Right half of a scoop that holds a waiting basketball and carries the throwing ring. Datum: turning axis on the floor, x right, y rearward, z up.

- Ball: up to 245 mm, resting at y −180, z 132. It enters over the side.
- Left half: from x 0, with 2.3 mm pilot holes for 2.9 mm screws at y −222.5, z 9.6 and y −150, z 7.
- Ring hinge: y −271.7, z 37.7, a bush of 12 mm with its flange on x 44.5. A nose block fills the middle to x 24.9; its pilot hole for a 2.9 mm screw: y −256, z 30.5.
- Link pivot: y −6, z 70, same bush, flange on x 53.6. The link turns between x 40.5 and 43.5; its stop: y 39, z 62.
- Stay pivot: y 18, z 44, x 58.
- Deck: top at z 29.9; 5.5 mm holes at (51, −18), (51, 24); 4.2 mm at (51, −58), (51, 3).
- Each pass pushes the hinge down with about 385 N; the floor may help at y −212.
- Outdoors; 2,000 a year.

Dish, hinge and deck mount belong in one stiff piece, and at this volume a mould pays. PA6-GF30 carries the shock, and its bush seats are reamed after moulding.

The dish has a radius of 126 mm, 3.5 more than the largest ball. Its centre lies 1.5 mm past the joint, which gives this half its draft. The wall is 2.4 mm, with rims and ribs on the outer side. A large window lightens the wing.

The hinge knuckle reaches far ahead of the deck, so the recoil would bend its neck. A keel therefore runs down to z 2 and takes a 2 mm sliding pad at y −212. A sole along the keel's edge, a web and a rib prop the knuckle on that pad. The neck's stress, an estimated 60 MPa, is to be tested.

Two pegs place the half on the deck, and two M5 inserts hold it.

The model, in build123d:

```python
"""Right scoop frame."""

import math
from functools import cache
from build123d import *

X, Y, Z = Vector(1, 0, 0), Vector(0, 1, 0), Vector(0, 0, 1)
SIDES = (1, -1)
ADD, CUT = Mode.ADD, Mode.SUBTRACT


def polar(r, angle):
    return r * math.cos(math.radians(angle)), r * math.sin(math.radians(angle))


def circle_of(r, count, start=0):
    return [polar(r, start + 360 * k / count) for k in range(count)]


def both(points):
    """The points on the right side, then their twins on the left."""
    return [(s * p[0], *p[1:]) for s in SIDES for p in points]


def upright(y, z, angle=0, x=0):
    """A side-view plane: its first axis points rearward, raised by angle, and its normal is +x."""
    return Plane((x, y, z), x_dir=(0, *polar(1, angle)), z_dir=X)


def yz(plane, point):
    return tuple(plane.from_local_coords(point[:2]))[1:]


DECK_T = 1.9
PLATE = 3.04
CLEAR = {2.5: 2.9, 3: 3.4, 4: 4.5, 5: 5.5, 6: 6.6}
INSERT_L = {3: 4, 4: 6, 5: 7}
RIB_DRAFT = 0.6
RIB_T = 0.9
PEG_D = 4
LEAD_IN = 0.4
RING_CENTRE, RING_LEAN = (-262, 200), 27
RING_SIDE = upright(*RING_CENTRE, -RING_LEAN)  # rearward, up the ring
LOW_AXLE, TOP_AXLE, RING_HINGE = (-62, -134), (31, 155), (65, -149)
LOW, TOP, NOSE = (yz(RING_SIDE, p) for p in (LOW_AXLE, TOP_AXLE, RING_HINGE))
HEAD_PITCH, HEAD_HINGE = 8, (276, 24)
HEAD_SIDE = upright(*TOP, -HEAD_PITCH)
NECK = yz(HEAD_SIDE, HEAD_HINGE)
HUB, LINK_ANGLE = (-6, 70), 48
PASS_ANGLE = 45
PASS_RANGE = (-15, 60)
BALL_R = 122.5


def swung(point, pivot, angle):
    dy, dz = point[0] - pivot[0], point[1] - pivot[1]
    step = polar(math.hypot(dy, dz), math.degrees(math.atan2(dz, dy)) + angle)
    return pivot[0] + step[0], pivot[1] + step[1]


def link_turn(pass_angle):
    top = swung(TOP, NOSE, PASS_ANGLE - pass_angle)
    reach, link, head = math.dist(top, HUB), math.dist(NECK, HUB), math.dist(NECK, TOP)
    angle = math.atan2(top[1] - HUB[1], top[0] - HUB[0]) - math.acos((reach**2 + link**2 - head**2) / (2 * reach * link))
    return math.degrees(math.atan2(NECK[1] - HUB[1], NECK[0] - HUB[0]) - angle)


LINK_RANGE = [round(link_turn(a), 1) for a in PASS_RANGE]
OVERRUN = 11
BUSH_D = 12
BUSH_FLANGE = (16, 1.5)
END_PLAY = 0.2
STAY_SCREW = (6, 20, 5, 9.5, 10, 4.5)
HUB_SCREW = (8, 12, 6, 11, 13, 5.5)
DECK_R, DECK_Z = 87, 28
DECK_TOP = DECK_Z + DECK_T
SEAT, TROUGH_SLOPE, TROUGH_R, TROUGH_OFFSET = (-180, 135.7), 8, BALL_R + 3.5, 1.5  # the dish's centre lies beyond the middle, which gives each half its draft
SCOOP_WALL, SCOOP_RIM, WING_T, WING_HALF, WING_BEVEL = 2.4, 1.9, 8, 126, 2  # the rims' width at the wings' tips; the wings' depth over them
CHEEK_X = (44.5, 58)
KNUCKLE_X = 25
KNUCKLE_R = 10
SCOOP_SIDE = [(NOSE[0] - KNUCKLE_R, NOSE[1] - 7, 9), (NOSE[0] - KNUCKLE_R, NOSE[1] + KNUCKLE_R, 9), (-254, NOSE[1] + KNUCKLE_R, 10), (-228, 32, 30), (-204, 28, 14), (-191, 46, 30),
              (-179, 76, 24), (-144, 96, 60), (-108, 107, 30), (-69, 106, 12), (-53, 95, 10), (-32, 103, 14), (4, 90, 16), (31, 48, 10), (31, 29.3, 1), (-77, 29.3, 6), (-92, 24.5, 20),
              (-112, 20.5, 40), (-196, 16, 60), (-250, 19.5, 30)]
WING_WINDOW = [(-171, 37, 5), (-119, 40, 60), (-74, 48, 6), (-65, 59, 6), (-86, 76, 16), (-111, 85, 16), (-162, 65, 10), (-171, 54, 8)]
WING_BACK, RAMP = [(118, -72, 0), (118, -72, 1), (50, -40, 0)], [(CHEEK_X[0], -108, 26), (CHEEK_X[0], -40, 60), (WING_HALF, -40, 67)]  # the dish ends at these faces
SCOOP_PLAN = [(0, -290), (CHEEK_X[0], -290), (CHEEK_X[0], -240), (72, -206), (WING_HALF, -200), (WING_HALF, 60), (0, 60)]  # the ring's ends pass beside the nose
NOSE_NOTCH, DRIVE_NOTCH = [(-9, -330), (KNUCKLE_X, -330), (KNUCKLE_X, -248.3), (-9, -246.3)], [(-9, -135.5), (12, -134), (CHEEK_X[0], -104), (CHEEK_X[0], 90), (-9, 90)]
LIP_PLAN = [(CHEEK_X[0], -238), (CHEEK_X[0], -227), (59, -199), (62, -168), (55, -124), (55, -112), (CHEEK_X[1], -100), (CHEEK_X[1], -70), (80, -70), (80, -238)]
LIP_SIDE = [(-240, 10), (-68, 10), (-68, 36), (-88, 32), (-112, 27), (-135, 24), (-166, 21.4), (-196, 20.6), (-240, 23.8)]
CHEEK_RIBS = [((-108, 22), (-113, 41)), (HUB, (-18, 31)), (HUB, (-40, 98)), ((-244, 21), (-254, 46))]
GLIDE, GLIDE_AT = (12, 2), (7.5, -212)  # under the keel they carry the nose at flat passes, and the recoil
KEEL_SIDE, SPINE_BOLTS, SPINE_BOSS = [(-250, 21), (-224.5, GLIDE[1], 8), (-147, GLIDE[1], 4), (-138, 16)], [(-222.5, 9.6), (-150, 7)], (7, 3, 8)  # a fin joins the halves; across, right and left length
SOLE_PLAN, SOLE_WEB, SOLE_RIB = [(0, -250), (32, -250), (17, -221, 40), (12, -162, 3), (0, -162)], -230, [(0, 3), (19, 3.3), (40, 18.5), (0, 18.5)]
SCOOP_BOLTS, SCOOP_PEGS, NOSE_SCREW = both([(51, -18), (51, 24)]), both([(51, -58), (51, 3)]), (-256, 30.5)
LINK_X = 40.5
LINK_OUT = LINK_X + PLATE
HUB_SEAT = LINK_OUT + HUB_SCREW[1] - 2 * END_PLAY - BUSH_FLANGE[1]
LINK_SIDE = [(-16, -15, 14), (34, -19, 40), (132, -14, 14), (167, 5, 8), (156, 26, 8), (112, 18, 30), (24, 25, 24), (-16, 14, 14)]
BUFFER, BUFFER_X, BUFFER_BLOCK = (10, 3), 43, [(-19, 0, 2), (11, 0, 1.5), (-7, -16, 4), (-19, -16, 2)]
BUFFER_SEAT = upright(*yz(upright(*HUB, LINK_ANGLE - LINK_RANGE[1] - OVERRUN), (40, LINK_SIDE[1][1] + 0.6 - BUFFER[1])), LINK_ANGLE - LINK_RANGE[1] - OVERRUN + 4)
STAY_FOOT = (18, 44)


def winding(points):
    return 1 if sum(a[0] * b[1] - b[0] * a[1] for a, b in zip(points, [*points[1:], points[0]])) > 0 else -1


def inset(points, by):
    """An outline with every side moved in; rounded corners keep their centres as long as they can."""
    moved, by = [], by * winding(points)
    for a, p, b in zip([points[-1], *points], points, [*points[1:], points[0]]):
        u, v = (Vector(end[0] - start[0], end[1] - start[1]).normalized() for start, end in ((a, p), (p, b)))
        at = Vector(p[:2]) + Z.cross(u + v) * (by / (1 + u.dot(v)))
        moved.append((at.X, at.Y, *(max(r - by * math.copysign(1, u.cross(v).Z), LEAD_IN) for r in p[2:])))
    return moved


def outline(points, plane=Plane.XY):
    """A polygon; a third number rounds that corner."""
    with BuildSketch(plane) as sketch:
        Polygon(*[p[:2] for p in points[::winding(points)]], align=None)
        for p in points:
            if len(p) > 2:
                fillet(sketch.vertices().sort_by_distance((p[0], p[1], 0))[0], p[2])
    return sketch.sketch


def prism(points, plane, start, end, mode=ADD):
    return extrude(outline(points, plane.offset(start)), amount=end - start, dir=plane.z_dir, mode=mode)


def rounded(x0, x1, y0, y1, *r):
    return [(x0, y0, *r), (x1, y0, *r), (x1, y1, *r), (x0, y1, *r)]


def block(x0, x1, y0, y1, z0, z1, mode=ADD):
    with Locations(((x0 + x1) / 2, (y0 + y1) / 2, (z0 + z1) / 2)):
        Box(abs(x1 - x0), abs(y1 - y0), abs(z1 - z0), mode=mode)


def rods(points, d, start, end, plane=Plane.XY, mode=ADD):
    """Cylinders square to the plane, from one height over it to another."""
    with Locations(*[plane.location * Pos(p[0], p[1], (start + end) / 2) for p in points]):
        Cylinder(d / 2, abs(end - start), mode=mode)


def holes(points, d, start, end, plane=Plane.XY):
    rods(points, d, start, end, plane, CUT)


def insert_holes(points, d, face, way, plane=Plane.XY, deep=3):
    holes(points, d + 1, face, face + way * (INSERT_L[d] + deep), plane)


def facet(corners, inside):
    """The plane through three points, facing away from a fourth."""
    a, b, c = map(Vector, corners)
    out = (b - a).cross(c - a).normalized()
    return Plane(a, z_dir=out * math.copysign(1, out.dot(a - Vector(inside))))


def lean(height, angle=RIB_DRAFT):
    """How far a drafted wall moves in over this height."""
    return abs(height) * math.tan(math.radians(angle))


def drafted(points, plane, root, tip, mode=ADD, angle=RIB_DRAFT, edge=0):
    """A moulded prism or core: this outline at the root, leaning in toward the tip, whose edges may be rounded."""
    with BuildPart() as solid:
        loft([outline(points, plane.offset(root)), outline(inset(points, lean(tip - root, angle)), plane.offset(tip))], ruled=True)
        if edge:
            fillet(solid.faces().sort_by(Axis(plane.origin, plane.z_dir * (tip - root)))[-1].edges(), edge)
    add(solid.part, mode=mode)


def tapered(points, plane, level, root, tip, mode=ADD, angle=RIB_DRAFT):
    """The same, with this outline at a level on the way."""
    drafted(inset(points, -lean(level - root, angle)), plane, root, tip, mode, angle)


def posts(points, d, root, tip, mode=ADD, plane=Plane.XY, angle=RIB_DRAFT):
    """Moulded bosses or cores: d across at the tip, with draft toward the root."""
    with Locations(*[plane.location * Pos(p[0], p[1], root) * Rot(0 if tip > root else 180, 0, 0) for p in points]):
        Cone(d / 2 + lean(tip - root, angle), d / 2, abs(tip - root), align=(Align.CENTER, Align.CENTER, Align.MIN), mode=mode)


def rib(a, b, root, tip, plane=Plane.XY, thick=RIB_T, mode=ADD):
    """A moulded rib from one point to another: this thick at the tip."""
    across = (Vector(b) - Vector(a)).normalized().cross(Z) * (thick / 2 + lean(tip - root))
    drafted([tuple(Vector(p) + across * s)[:2] for p, s in ((a, 1), (b, 1), (b, -1), (a, -1))], plane, root, tip, mode)


def pegs(points, root, tip, plane=Plane.XY):
    """Locating pegs with a lead-in."""
    with BuildPart() as made:
        rods(points, PEG_D, root, tip, plane)
        chamfer([e for e in made.edges().filter_by(GeomType.CIRCLE) if abs(plane.to_local_coords(e.arc_center).Z - tip) < 0.01], LEAD_IN)
    return made.part


def hexagon(across_flats):
    return circle_of(across_flats / math.sqrt(3), 6)


def shifted(points, by):
    return [(p[0] + by[0], p[1] + by[1], *p[2:]) for p in points]


SIDE = Plane.YZ  # y, z; heights are x
REAR = Plane((0, 0, 0), x_dir=X, z_dir=-Y)  # x, z; heights are -y
RIGHT_BOLTS, RIGHT_PEGS, SPINE_SEAT, NOSE_SEAT = SCOOP_BOLTS[:2], SCOOP_PEGS[:2], SPINE_BOSS[1], KNUCKLE_X + 4.2


def trough(grow):
    """The right half of the ball's dish, which runs on rearward as a trough, grown by so much."""
    r, frame = TROUGH_R + grow, upright(*SEAT, TROUGH_SLOPE, -TROUGH_OFFSET)
    with BuildPart() as solid:
        with BuildSketch(frame):
            with BuildLine():
                CenterArc((0, 0), r, 90, 90)
                Polyline((-r, 0), (2 * r, 0), (2 * r, r), (0, r))
            make_face()
        revolve(axis=Axis(frame.origin, frame.x_dir))
        for corners in (WING_BACK, RAMP):
            split(bisect_by=facet(corners, frame.origin).offset(grow), keep=Keep.BOTTOM)
    return solid.part


def scoop_room(grow):
    """All that lies on the inner side of the right half's wall."""
    with BuildPart() as solid:
        add(trough(grow))
        for notch in (NOSE_NOTCH, DRIVE_NOTCH):
            prism(inset(notch, -grow), Plane.XY, -40, 2 * SEAT[1])
    return solid.part


@cache
def scoop_half():
    """The right half: knuckle, dish, windowed wing and cheek are one wall, with rims and ribs on its outer side."""
    (inner, outer), start, window, sole = CHEEK_X, -TROUGH_OFFSET, inset(WING_WINDOW, -SCOOP_RIM), GLIDE_AT[1]
    with BuildPart() as part:
        add(trough(WING_T))
        tapered(SCOOP_SIDE, SIDE, inner, start, WING_HALF, Mode.INTERSECT)
        tapered(WING_WINDOW, SIDE, WING_HALF, WING_HALF, start, CUT)
        add(trough(0), mode=CUT)
        chamfer([edge for edge in part.edges(Select.NEW) if edge.center().X > outer + 10 and edge.center().Y < WING_BACK[0][1] - 10], WING_BEVEL)
        with BuildPart():  # the knuckle's neck and the cheek
            prism([*SCOOP_PLAN[:2], (inner, SEAT[0]), (outer, RAMP[0][1]), (outer, SCOOP_PLAN[-1][1]), SCOOP_PLAN[-1]], Plane.XY, 0, SEAT[1])
            tapered(SCOOP_SIDE, SIDE, inner, start, WING_HALF, Mode.INTERSECT)
        with BuildPart(mode=CUT):
            tapered(inset(SCOOP_SIDE, SCOOP_RIM + lean(WING_HALF - inner)), SIDE, WING_HALF, WING_HALF + 1, start)
            tapered(window, SIDE, WING_HALF, start, WING_HALF + 2, CUT)
            for a, b in CHEEK_RIBS:
                rib(a, b, start, WING_HALF + 2, SIDE, SCOOP_WALL - 2 * lean(WING_HALF - inner), CUT)
            posts([NOSE], 2 * KNUCKLE_R - 1, start, outer, CUT, SIDE)
            for _, y in RIGHT_BOLTS:
                drafted(rounded(y - 5.6, y + 5.6, DECK_Z, DECK_TOP + 11, 2), SIDE, inner, outer + 1, CUT)
            add(scoop_room(SCOOP_WALL), mode=CUT)
        with BuildPart():  # the dish's belly
            add(trough(SCOOP_WALL))
            prism([(SCOOP_SIDE[-1][0], 0), (RAMP[0][1], 0), (RAMP[0][1], 23), (SEAT[0], 18), (SCOOP_SIDE[-1][0], 21)], SIDE, start, outer, Mode.INTERSECT)
        drafted(KEEL_SIDE, SIDE, 0, SCOOP_WALL)
        with BuildPart():
            rib((sole, 0), (sole, SCOOP_SIDE[-1][1]), 0, inner, SIDE, SCOOP_WALL)
            prism(SOLE_RIB, REAR, 0, -SCOOP_PLAN[0][1], Mode.INTERSECT)
        with BuildPart():
            drafted(KEEL_SIDE, SIDE, 0, inner)
            with BuildPart(mode=CUT):
                tapered(shifted(KEEL_SIDE, (SCOOP_WALL / 3, SCOOP_WALL)), SIDE, SOLE_RIB[1][0], inner, 0)
                rib((SOLE_WEB, 0), (SOLE_WEB, SEAT[1]), 0, inner, SIDE, SCOOP_RIM, CUT)
            prism(SOLE_PLAN, Plane.XY, 0, SEAT[1], Mode.INTERSECT)
        posts([HUB], BUSH_D + 6, inner, HUB_SEAT, plane=SIDE)
        posts([NOSE_SCREW], 7, KNUCKLE_X, NOSE_SEAT, plane=SIDE)
        posts([STAY_FOOT], 13.5, inner, outer, plane=SIDE)
        drafted(BUFFER_BLOCK, BUFFER_SEAT, inner, BUFFER_X + 7.5)
        add(scoop_room(0), mode=CUT)
        prism(SCOOP_PLAN, Plane.XY, 0, SEAT[1], Mode.INTERSECT)
        drafted(BUFFER_BLOCK, BUFFER_SEAT, inner, BUFFER_X - BUFFER[0] / 2)
        drafted(inset(BUFFER_BLOCK, 3.4), BUFFER_SEAT, outer, BUFFER_X - 2, CUT)
        posts([STAY_FOOT], 13.5, inner, LINK_OUT - 3.5, plane=SIDE)
        block(0, outer, -DECK_R + 9, DECK_R, DECK_Z, DECK_TOP, CUT)
        with BuildPart(mode=CUT):
            prism(LIP_PLAN, Plane.XY, 0, SEAT[1])
            drafted(LIP_SIDE, SIDE, outer + 10, inner - 1, Mode.INTERSECT)
        add(pegs(RIGHT_PEGS, DECK_TOP, DECK_Z))
        holes([NOSE, HUB], BUSH_D, KNUCKLE_X, outer, SIDE)
        posts([HUB], BUSH_D + 7, outer + 1, HUB_SEAT, CUT, SIDE)
        holes([STAY_FOOT], STAY_SCREW[0] + 0.2, 0, outer, SIDE)
        drafted(shifted(hexagon(8.3), STAY_FOOT), SIDE, LINK_OUT - 3.5, LINK_OUT, CUT)  # holds the stay's nut
        holes([NOSE_SCREW], CLEAR[3], 0, NOSE_SEAT, SIDE)
        insert_holes(RIGHT_BOLTS, 5, DECK_TOP, 1, deep=2)
    return part.part


with BuildPart() as part:
    add(scoop_half())
    posts(SPINE_BOLTS, SPINE_BOSS[0], 0, SPINE_SEAT, plane=SIDE)
    holes(SPINE_BOLTS, CLEAR[3], 0, SPINE_SEAT, SIDE)

result = part.part
```
